An aiming pointer stands upright on a dummy sensor head, so that people can see where the platform points. Its tip should be 60 to 70 mm above the head's face, which is the datum.

The aluminium head offers a hole of 5.1 mm diameter, 10 mm deep. From the bottom of that hole an M4 thread goes 8 mm further down. Nothing else touches the pointer.

It will be knocked by hands and samples: allow for 50 N sideways at the tip, without a lasting bend. It must be exchangeable, stay bright in a laboratory, and have a tip that marks a point but does not stab. We make three a year.

A sideways knock decides this part. With the tip 66.5 mm above the face, 50 N gives 3.3 N m at the face. In a 5 mm rod that is 270 MPa, more than a soft stainless bar is sure to stand, so I take 420 and harden it.

The rod fills the 10 mm hole before its thread begins. The hole's wall then takes most of the bending. If the 3 mm relief over the thread had to carry it, the same knock, 76.5 mm above it, would give about 1440 MPa there.

Below the shoulder is an M4 stem 7 mm long, which ends 1 mm short of the thread's end. At the top the last 2.3 mm taper to a small rounded tip.

Bright bar of 5 mm already has the right diameter and finish, so only its two ends are turned. It is then hardened and polished.

CAD program (build123d, mm):

```python
"""Pointer. Its shoulder is at z = 0, on the bottom of the hole; the head's face, the datum, is at z = 10."""

from build123d import *

POINTER_D = 5
POINTER_L = 76.5
POINTER_TIP = 2.3
POINTER_TIP_D = 1.4
POINTER_STEM = 7
POINTER_RELIEF = 1.5


def half_section(*corners):
    """The sketch of a turned piece, from corners (diameter, z). A third number chamfers the corner, or rounds it if negative."""
    with BuildSketch(Plane.XZ) as sketch:
        with BuildLine():
            Polyline([(d / 2, z) for d, z, *_ in corners], close=True)
        make_face()
        for d, z, size in (corner for corner in corners if len(corner) == 3):
            vertex = sketch.vertices().sort_by_distance((d / 2, z, 0))[0]
            chamfer(vertex, size) if size > 0 else fillet(vertex, -size)
    return sketch.sketch


with BuildPart() as pointer:
    revolve(half_section((0, -POINTER_STEM), (4, -POINTER_STEM, 0.5), (4, -POINTER_RELIEF), (3, -POINTER_RELIEF), (3, 0), (POINTER_D, 0), (POINTER_D, POINTER_L - POINTER_TIP),
                         (POINTER_TIP_D, POINTER_L, -1), (0, POINTER_L)))

result = pointer.part
```
